The base is the fixed foot of a welding robot; all above it turns on a hollow reducer. Datum: centre of the foot's underside, x forward, z up, mm.

- Stand below: M16 threads at (±150, ±150), 12 mm pins at (±150, −115), a 200 mm opening.
- Reducer output: face at z = 70, 150 mm spigot, nine M10 threads on a 118 mm circle, screwed from below. Its case turns above z = 75 (182 mm wide) and z = 92 (222 mm).
- Turret: turns above z = 120 within 240 mm diameter, 132 within 290, 137 within 320 and 134 beyond.
- Cable tube: 50 mm, on the axis, flanged from below with four M5 on 70 mm.
- Stop pin: 24 mm, 34 deep, at (−190, 0), its buffer seated at z = 130; 6.5 kN sideways.
- Rear connector panel: plane x = −255, M5 at y = ±83, z = 18, 62, 106.
- Cable clamp: M6 from below at (−128, 10), seated at z = 40.
- Earth stud: M5 in the −y side of the connector box, at x = −215, z = 45, on bare metal.
- Zero gauge: an 8 mm pin that lies in a notch here and one in the turret above, both open toward −y with their floors at (0, −152).
- Reducer grease must drain to the side.
- Tilting moment: 1,650 N m.
- 300 a year.

The base never moves, so its weight loads no motor. That allows grey iron, which is stiffer than light alloy and damps better. Sand casting round one core forms the drum, the room under the deck and the rear connector box together.

The foot is 340 mm square, with 20 mm under the screw heads. The arm swings round, so the tilting moment pulls hardest over a corner, on one screw: 1,650 / (0.30 × √2) = 3.9 kN.

The deck that carries the reducer is 24 mm thick under its seat, and 12 mm from there out to the drum's wall. The seat has an O-ring groove, and the rim round it, 172 mm wide and faced at z = 73, leaves the turning case 2 mm. The tube's bore continues through the deck.

The stop pin stands in a solid boss joined to the box: 6,500 / (24 × 34) = 8 MPa on average, more at the mouth. Grease falls through an 8 mm hole into a 12 mm cross gallery, closed at the side by an M16 plug.

The faces to be milled carry about 3 mm of stock, and take four set-ups.

The model, in FreeCAD:

```python
"""Base."""

import math

import FreeCAD as App
import Part
from FreeCAD import Vector

J1_NOTCH_AT = (0, -152)
STOCK = 3  # on the machined faces of castings
DRAFT = 1.5
LEAD_IN = 0.5
FACE_CORD, GROOVE_W, GROOVE_DEPTH = 3, 4, 2.3
NOTCH_W = 8
NOTCH_L = 10
PITCH = {3: 0.5, 4: 0.7, 5: 0.8, 6: 1, 8: 1.25, 10: 1.5, 12: 1.75, 16: 2, 20: 2.5}
CLEAR = {3: 3.4, 4: 4.5, 5: 5.5, 6: 6.6, 8: 9, 10: 11, 12: 13.5, 16: 18, 20: 22}
WAYS = {"+x": (1, 0, 0), "-x": (-1, 0, 0), "+y": (0, 1, 0), "-y": (0, -1, 0), "+z": (0, 0, 1), "-z": (0, 0, -1)}


def polar(r, angle, centre=(0, 0)):
    return centre[0] + r * math.cos(math.radians(angle)), centre[1] + r * math.sin(math.radians(angle))


def ring(pcd, count, start=0):
    return [polar(pcd / 2, start + 360 * k / count) for k in range(count)]


def grid(us, vs):
    return [(u, v) for u in us for v in vs]


def both(size):
    return -size, size


def box(u0, u1, v0, v1, r=0):
    return [(u0, v0, r), (u1, v0, r), (u1, v1, r), (u0, v1, r)]


def point(way, at, u=0, v=0):
    """The point at that place along the axis of way; u and v are the other two coordinates, in the order x, y, z."""
    return Vector(*{"x": (at, u, v), "y": (u, at, v), "z": (u, v, at)}[way[1]])


def facing(way, at, u=0, v=0):
    """A place whose z points that way."""
    return App.Placement(point(way, at, u, v), App.Rotation(Vector(0, 0, 1), Vector(*WAYS[way])))


class Holes:
    """Like holes in a face that looks one way. kind: drill, tap, ream, bore or groove. seat: diameter and height of a spot face over them."""

    def __init__(self, way, at, points, d, depth, kind="drill", seat=None, lead=0, through=False, fine=None):
        self.way, self.at, self.points = way, at, points
        self.d, self.depth, self.kind = d, depth, kind
        self.seat, self.lead = seat, lead
        self.floor = at - sum(WAYS[way]) * depth
        self.drilled = depth
        if kind == "tap" and not through:
            pitch = fine or PITCH[d]  # fine: the pitch of a fine thread
            self.core = round(d - pitch + 0.01, 1)
            self.drilled = depth + 3 * pitch

    def places(self):
        return [facing(self.way, self.at, *p) for p in self.points]


def tapped(way, at, points, size, depth, **more):
    return Holes(way, at, points, size, depth, "tap", **more)


def clear(way, at, points, size, depth, **more):
    return Holes(way, at, points, CLEAR[size], depth, through=True, **more)


def bore(way, at, floor, d, centre=(0, 0), lead=LEAD_IN, **more):
    return Holes(way, at, [centre], d, abs(at - floor), "bore", lead=lead, **more)


def groove(way, at, ring_d, centre=(0, 0)):
    """A face groove for an O-ring of that inside diameter, which grease presses outward."""
    return Holes(way, at, [centre], ring_d + 2 * FACE_CORD, GROOVE_DEPTH, "groove")


class Flat:
    def __init__(self, way, at, outline, height):
        self.way, self.at, self.outline, self.height = way, at, outline, height


def notch(way, at, floor, angle, length=NOTCH_L):
    """A zero notch in the edge of a face, open toward that angle. An axis stands at zero when one 8 mm gauge pin lies in both notches of its pair."""
    corners = [(*polar(NOTCH_W / 2, angle + side, polar(run, angle, floor)), 3.2) for run, side in ((0, 90), (0, -90), (18, -90), (18, 90))]
    return Flat(way, at - sum(WAYS[way]) * length, corners, length + STOCK)


RV_PILOT_D, RV_OUT_D, RV_OUT_Z, RV_OUT_PCD, RV_OUT_COUNT = 182, 150, 50, 118, 9  # J1, hollow
RV_OUT_SCREW = 10
J1_FACE_RING = 84
EARTH_STUD_THREAD = 5
BUFFER_D = 50
STOP_D = 24
STOP_DEPTH = 34
TRUNK_CLAMP_SCREW = 6


def stop_holes(way, at, centre):
    """The seat, socket and thread for a stop pin."""
    out = sum(WAYS[way])
    floor = at - out * STOP_DEPTH
    return bore(way, at + out * STOCK, at, BUFFER_D + 4, centre, lead=0), bore(way, at, floor, STOP_D, centre), tapped(way, floor, [centre], 8, 16)


FOOT, FOOT_T, FOOT_R = 340, 22, 20
FOOT_BOLTS = grid(both(150), both(150))
FOOT_HOLES = clear("+z", FOOT_T - 2, FOOT_BOLTS, 16, FOOT_T - 2, seat=(28, 4))
JACK_HOLES = tapped("+z", FOOT_T, grid(both(128), both(150)), 10, FOOT_T, through=True)
FOOT_PINS, FOOT_PIN_D, FOOT_PIN_L = [(150, -115), (-150, -115)], 12, 24  # a round and a diamond pin locate the base
BASE_PIN_HOLES = Holes("-z", 0, FOOT_PINS, FOOT_PIN_D + 0.02, FOOT_PIN_L / 2 + 0.5, "ream")
DRUM_D, DRUM_H, DRUM_WALL = 316, 135, 10
BASE_BOX_X, BASE_BOX_Y, BASE_BOX_H = -255, 98, 125
BASE_WINDOW = box(-72, 72, 24, 102, 10)
J1_SEAT_Z = 120
J1_OUT_Z = J1_SEAT_Z - RV_OUT_Z
BASE_DECK_Z = J1_OUT_Z - 24  # the underside of the deck
TUBE_D = 50
TUBE_SCREWS = ring(70, 4, 45)
J1_STOP_R = 190
J1_STOP_Z = 130
BASE_UNDERSIDE = Flat("-z", 0, box(BASE_BOX_X - 15, FOOT / 2 + 5, *both(FOOT / 2 + 5)), STOCK)
BASE_REAR = Flat("-x", BASE_BOX_X, box(*both(BASE_BOX_Y + 2), -STOCK, BASE_BOX_H + 2), 8)
BASE_DECK_SEAT = bore("-z", BASE_DECK_Z - STOCK, BASE_DECK_Z, 142, lead=0)
BASE_TUBE_BORE = bore("-z", BASE_DECK_Z, J1_OUT_Z + 6, TUBE_D, through=True)
BASE_OUT_HOLES = clear("-z", BASE_DECK_Z, ring(RV_OUT_PCD, RV_OUT_COUNT), RV_OUT_SCREW, J1_OUT_Z - BASE_DECK_Z)
BASE_TUBE_HOLES = tapped("-z", BASE_DECK_Z, TUBE_SCREWS, 5, 12)
BASE_RING = bore("+z", J1_OUT_Z + 6, J1_OUT_Z + 3, RV_PILOT_D + 8, lead=0)  # the reducer's case turns 2 mm above it
BASE_PILOT = bore("+z", BASE_RING.floor, J1_OUT_Z, RV_OUT_D)
BASE_GROOVE = groove("+z", J1_OUT_Z, J1_FACE_RING)
BASE_STOP_HOLES = stop_holes("+z", J1_STOP_Z, (-J1_STOP_R, 0))
DRAIN_AT, GALLERY_Z = (-10, -33), J1_OUT_Z - 12
BASE_DRAIN = Holes("+z", J1_OUT_Z, [DRAIN_AT], 8, J1_OUT_Z - GALLERY_Z - 2, through=True)
BASE_OUTLET = tapped("-y", -DRUM_D / 2 + 1, [(DRAIN_AT[0], GALLERY_Z)], 16, 15, seat=(25, 4), fine=1.5)
BASE_GALLERY = Holes("-y", BASE_OUTLET.at, BASE_OUTLET.points, 12, DRAIN_AT[1] + BASE_DRAIN.d / 2 - BASE_OUTLET.at)
BASE_CLAMP_HOLE = tapped("-z", 40, [(-128, 10)], TRUNK_CLAMP_SCREW, 13, seat=(30, STOCK))
BASE_EARTH = tapped("-y", 3 - BASE_BOX_Y, [(-215, 45)], EARTH_STUD_THREAD, 10, seat=(14, 3), through=True)  # its seat stays bare
BASE_NOTCH = notch("+z", DRUM_H, J1_NOTCH_AT, -90)
PANEL_SCREWS = grid(both(83), (18, 62, 106))
BASE_PANEL_HOLES = tapped("-x", BASE_BOX_X, PANEL_SCREWS, 5, 9)


def outline(points, axis="+z", at=0):
    """A face square to an axis through (u, v) corners; a third number rounds the corner."""
    corners = [point(axis, at, *p[:2]) for p in points]
    edges, starts, ends = [], [], []
    for k, corner in enumerate(corners):
        r = points[k][2] if len(points[k]) == 3 else 0
        if not r:
            starts.append(corner)
            ends.append(corner)
            edges.append(None)
            continue
        back = (corners[k - 1] - corner).normalize()
        ahead = (corners[(k + 1) % len(corners)] - corner).normalize()
        half = back.getAngle(ahead) / 2
        start = corner + back * (r / math.tan(half))
        end = corner + ahead * (r / math.tan(half))
        middle = corner + (back + ahead).normalize() * (r / math.sin(half) - r)
        starts.append(start)
        ends.append(end)
        edges.append(Part.Arc(start, middle, end).toShape())
    loop = []
    for k, arc in enumerate(edges):
        if arc:
            loop.append(arc)
        following = starts[(k + 1) % len(starts)]
        if ends[k].distanceToPoint(following) > 1e-6:
            loop.append(Part.LineSegment(ends[k], following).toShape())
    return Part.Face(Part.Wire(loop))


def prism(points, axis, start, end):
    """Extrudes an outline along an axis from start to end."""
    return outline(points, "+" + axis, start).extrude(Vector(*WAYS["+" + axis]) * (end - start))


def cast_block(u0, u1, v0, v1, r, start, end, round_end):
    """A rounded block from start up to end, with draft, and with the edges of the far end rounded."""
    inset = (end - start) * math.tan(math.radians(DRAFT))
    low = outline(box(u0, u1, v0, v1, r), "+z", start)
    high = outline(box(u0 + inset, u1 - inset, v0 + inset, v1 - inset, r - inset), "+z", end)
    solid = Part.makeLoft([low.OuterWire, high.OuterWire], True, True)
    return solid.makeFillet(round_end, [e for e in solid.Edges if e.CenterOfMass.z > end - 0.01])


def revolved(profile):
    """The solid of a profile of (diameter, z) corners."""
    face = outline([(d / 2, *rest) for d, *rest in profile], "+y")
    return face.revolve(Vector(0, 0, 0), Vector(0, 0, 1), 360)


def spin(profile, centre=(0, 0)):
    return revolved(profile).translated(Vector(*centre, 0))


def machine(solid, *features):
    """Cuts flats, bores and holes."""
    for f in features:
        if isinstance(f, Flat):
            solid = solid.cut(prism(f.outline, f.way[1], f.at, f.at + sum(WAYS[f.way]) * f.height))
            continue
        top = [(0, f.seat[1]), f.seat, (f.seat[0], 0)] if f.seat else [(0, 0)]
        mouth = [(f.d + 2 * f.lead, 0), (f.d, -f.lead)] if f.lead else [(f.d, 0)]
        core = [(f.core, -f.depth), (f.core, -f.drilled)] if f.drilled > f.depth else []
        tool = revolved(box(f.d - 2 * GROOVE_W, f.d, -f.depth, 0) if f.kind == "groove" else [*top, *mouth, (f.d, -f.depth), *core, (0, -f.drilled)])
        solid = solid.cut([tool.transformed(place.toMatrix()) for place in f.places()])
    return solid.removeSplitter()


def base_body():
    """The base as cast, without its core. The parting is the underside."""
    body = cast_block(*both(FOOT / 2), *both(FOOT / 2), FOOT_R, -STOCK, FOOT_T, 3)
    body = body.fuse(cast_block(BASE_BOX_X - 5.5, -100, *both(BASE_BOX_Y), 10, -STOCK, BASE_BOX_H, 5)).removeSplitter()
    body = body.fuse(spin([(0, BASE_BOX_H - 5), (BUFFER_D + 2, BASE_BOX_H - 5), (BUFFER_D + 1, J1_STOP_Z + STOCK, 2), (0, J1_STOP_Z + STOCK)], (-J1_STOP_R, 0))).removeSplitter()
    body = body.fuse(spin([(0, 0), (DRUM_D + 16, 0), (DRUM_D + 16, FOOT_T - 1), (DRUM_D + 4, FOOT_T + 4, 6), (DRUM_D - 2, DRUM_H, 2), (0, DRUM_H)])).removeSplitter()
    inside = DRUM_D - 2 * DRUM_WALL
    body = body.cut(spin([(0, BASE_RING.at), (RV_OUT_D + 18, BASE_RING.at, 2), (RV_OUT_D + 26, J1_OUT_Z, 4), (inside - 4, J1_OUT_Z, 8), (inside, DRUM_H + 1), (0, DRUM_H + 1)]))
    return body.removeSplitter()


def base_room():
    """The room under the deck, the tunnel to the connector box, and the box with its window."""
    room = prism(box(BASE_BOX_X + 14, -120, *both(BASE_BOX_Y - 12), 10), "z", 8, BASE_BOX_H - 12)
    room = room.cut(Part.makeCylinder(DRUM_D / 2, DRUM_H - J1_OUT_Z + 10, Vector(0, 0, J1_OUT_Z - 10)))
    room = room.fuse(spin([(0, -STOCK), (DRUM_D - 2 * DRUM_WALL + 2, -STOCK), (DRUM_D - 2 * DRUM_WALL, J1_OUT_Z - 12, 8), (166, J1_OUT_Z - 12, 5), (150, BASE_DECK_SEAT.at, 4), (0, BASE_DECK_SEAT.at)])).removeSplitter()
    room = room.fuse(prism(BASE_WINDOW, "x", BASE_BOX_X - 10, BASE_BOX_X + 20)).removeSplitter()
    room = room.cut(spin([(0, 70), (32, 70, 4), (BUFFER_D + 2, J1_STOP_Z - STOP_DEPTH), (BUFFER_D + 4, BASE_BOX_H), (0, BASE_BOX_H)], (-J1_STOP_R, 0)))  # bears the stop pin
    room = room.cut(spin([(0, BASE_CLAMP_HOLE.at - STOCK), (24, BASE_CLAMP_HOLE.at - STOCK, 2), (28, J1_OUT_Z), (0, J1_OUT_Z)], BASE_CLAMP_HOLE.points[0]))
    room = room.cut(prism(box(DRAIN_AT[0] - 13, DRAIN_AT[0] + 13, BASE_DECK_SEAT.at + 1, J1_OUT_Z, 8), "y", -DRUM_D / 2, -60))  # holds the grease gallery
    return room.removeSplitter()


base = base_body().cut(base_room()).removeSplitter()
base = machine(base, BASE_UNDERSIDE, BASE_DECK_SEAT, BASE_TUBE_BORE, BASE_OUT_HOLES, BASE_TUBE_HOLES, BASE_PIN_HOLES, BASE_CLAMP_HOLE)
base = machine(base, BASE_RING, BASE_PILOT, BASE_GROOVE, FOOT_HOLES, JACK_HOLES, *BASE_STOP_HOLES, BASE_DRAIN, BASE_NOTCH)
base = machine(base, BASE_OUTLET, BASE_GALLERY, BASE_EARTH)
base = machine(base, BASE_REAR, BASE_PANEL_HOLES)

result = base
Part.show(result)
```
